Hold two 6202 bearings, 35 mm across and 11 wide, for a short belt shaft that hangs out below them. The shaft fixes their inner rings 40 mm apart; heights here are from the lower bearing's lower face. The housing hangs from a steel plate whose underside is at 4 mm, with a 42.3 mm hole and four M4 threads on a 53 mm circle. Beneath it turns a wheel with a 100 mm wide recess, whose floor lies 3.5 mm below the datum. Above the plate another belt runs round the housing, from 10.5 to 19.5 mm above the datum; at the nearest its teeth pass 22.8 mm from the shaft's axis. At peak torque the belt pulls the shaft sideways with 1,026 N, before pretension, 26.5 mm below the datum. The belt that drives the wheel pulls nearly the other way, with 257 N, 3 mm below the datum. The shaft warms in use and must not jam its bearings. The drive sits in a closed, dry arm, and 600 are built a year.

With the belt outside the bearings, its pull alone puts 1,026 × 83 / 51 = 1.7 kN on the lower one and 0.6 kN on the upper one. The wheel's belt takes about 257 × 59.5 / 51 = 0.3 kN off the lower one, which leaves 1.4 kN. A 6061 tube 42 mm across, with 3.5 mm of wall round the bearings, passes through the plate's hole and takes this. It clears the teeth of the belt that runs round it by 1.8 mm.

The flange is 64 mm across and exactly 4 mm thick, so that its lower face is level with the bearing. Its four screws are countersunk from below, because the wheel turns 3.5 mm away.

To keep warmth from loading the bearings, the outer rings slide in 35.015 mm seats. The shoulders between them are 39.8 mm apart against the inner rings' 40, which leaves 0.2 mm of float. It is turned from both ends, the second time in bored soft jaws, so that the two seats line up.

CAD program (CadQuery, mm):

```python
"""Idler housing. Its flange lies under the plate, in the wheel's recess."""

import cadquery as cq

LEAD_IN = 0.5
CLEAR = 4.5  # M4 clearance hole
SUNK_HEAD = 9  # ISO 10642 M4
BEARING_D = 35
BEARING_W = 11
BEARING_SPAN = 40
BEARING_SLIP, BEARING_FLOAT = 0.015, 0.2  # the outer rings slide in H7 seats, and have this end play between them
HOUSING_D, HOUSING_FLANGE, HOUSING_FLANGE_T, HOUSING_PITCH, HOUSING_STEP = 42, 64, 4, 53, 31

HOUSING_H = 2 * BEARING_W + BEARING_SPAN
HOUSING_SEAT, HOUSING_SEAT_H = BEARING_D + BEARING_SLIP, (BEARING_W, BEARING_W + BEARING_FLOAT)

# flange and barrel, bored through
housing = (
    cq.Workplane("XY")
    .circle(HOUSING_FLANGE / 2)
    .extrude(HOUSING_FLANGE_T)
    .faces(">Z")
    .workplane()
    .circle(HOUSING_D / 2)
    .extrude(HOUSING_H - HOUSING_FLANGE_T)
    .faces(">Z")
    .workplane()
    .hole(HOUSING_STEP)
)

# bearing seats
housing = housing.faces("<Z").workplane(origin=(0, 0, 0)).hole(HOUSING_SEAT, HOUSING_SEAT_H[0])
housing = housing.faces(">Z").workplane(origin=(0, 0, 0)).hole(HOUSING_SEAT, HOUSING_SEAT_H[1])

# lead-ins: both edges of the top rim, and the mouth of the lower seat
housing = housing.faces(">Z").edges().chamfer(LEAD_IN)
housing = housing.faces("<Z").edges(cq.selectors.RadiusNthSelector(0)).chamfer(LEAD_IN)

# countersunk bolts, from below
housing = (
    housing.faces("<Z")
    .workplane(origin=(0, 0, 0))
    .polarArray(HOUSING_PITCH / 2, 45, 360, 4)
    .cskHole(CLEAR, SUNK_HEAD, 90)
)

result = housing
```
